- Mouth of a round steam chamber: the door seals on its front, and its back rests on the machine's frame.
- Behind it: a shell of 250 mm bore and 2 mm wall, rolled and not quite round, to be welded on.
- In front: a silicone seal whose two lips touch at 255 and 275 mm diameter and spread when pressed.
- Frame: eight 12 mm washers on a 268 mm circle, 30° and 60° above and below the horizontal on each side. An M5 screw comes through each from behind and reaches 7 mm in.
- Load: 2.4 bar pulls the shell backwards with 11.8 kN, which the washers take. Vacuum reverses it.
- Hinge lugs limit the outside to 290 mm. A rack 239 mm across its corners must pass.
- Water left on the chamber's floor must not run out at the open door.
- Steam at 138 °C; yearly need 1,500.

This ring needs a flat, smooth sealing face and a true seat for the shell, so it is turned, in stainless 304 to suit the steam and the weld.

- Outside 280 mm, bore 247 mm. With 1 mm chamfers that leaves a flat face from 249 to 278 mm for both lips.
- The bore is 3 mm smaller than the shell's, which makes a 1.5 mm sill that holds back the water.
- A recess in the back, 254.6 mm wide and 2.5 mm deep, centres the 254 mm shell with 0.6 mm of play for its roundness. The weld runs inside, so steam finds no crevice.
- The shell pulls 8 mm inside the washers' circle. That twists the 17 mm thick ring with 11.8 kN × 8 mm / 2π = 15 N·m, about 30 MPa through a screw hole.
- The M5 threads are blind, 9 mm deep, so nothing leaks through them. They are cut before welding: afterwards the shell stands 7 mm from their axes, too near for a drill chuck. The frame's 5.5 mm screw holes take up what little the ring shrinks.

The part in build123d (millimetres):

```python
"""Rim. It lies along z, with the sealing front at z = 0 and the back, toward the frame, at z = 17; x is horizontal."""

from math import cos, radians, sin
from build123d import *

Z = Vector(0, 0, 1)
UP = (Align.CENTER, Align.CENTER, Align.MIN)
CUT = Mode.SUBTRACT
CX, CZ, BORE, WALL = 170, 215, 250, 2
RIM_D = 280
RIM_T = 17
RIM_SPIGOT = 2.5
RIM_PLAY = 0.6
RIM_PCD = 268
RIM_THREAD = 9
SILL = 1.5
RIM_SCREWS = [(CX + RIM_PCD / 2 * cos(radians(a)), CZ + RIM_PCD / 2 * sin(radians(a))) for a in range(0, 360, 30) if a % 90]


def facing(point, way, x_dir=None):
    return Plane(Vector(point), x_dir=x_dir, z_dir=way).location if x_dir else Plane(Vector(point), z_dir=way).location


def rods(d, way, length, points, mode=Mode.ADD):
    with Locations(*[facing(p, way) for p in points]):
        Cylinder(d / 2, length, align=UP, mode=mode)


def holes(d, way, depth, points):
    rods(d, way, depth, points, CUT)


def drilled(d, way, depth, points):
    """Blind holes that end in the drill's point."""
    holes(d, way, depth, points)
    with Locations(*[facing(Vector(p) + way * depth, way) for p in points]):
        Cone(d / 2, 0, 0.3 * d, align=UP, mode=CUT)


def tapped(d, core, way, thread, depth, points):
    drilled(core, way, depth, points)
    holes(d, way, thread, points)


def turned(*steps):
    """Steps (diameter, from, to) along z."""
    for d, start, end in steps:
        rods(d, Z, end - start, [(0, 0, start)])


with BuildPart() as part:
    turned((RIM_D, 0, RIM_T))
    holes(BORE - 2 * SILL, Z, RIM_T, [(0, 0, 0)])
    chamfer(part.faces().sort_by(Axis.Z)[0].edges(), 1)
    holes(BORE + 2 * WALL + RIM_PLAY, -Z, RIM_SPIGOT, [(0, 0, RIM_T)])
    tapped(5, 4.2, -Z, RIM_THREAD, RIM_THREAD + 2, [(x - CX, z - CZ, RIM_T) for x, z in RIM_SCREWS])

result = part.part
```
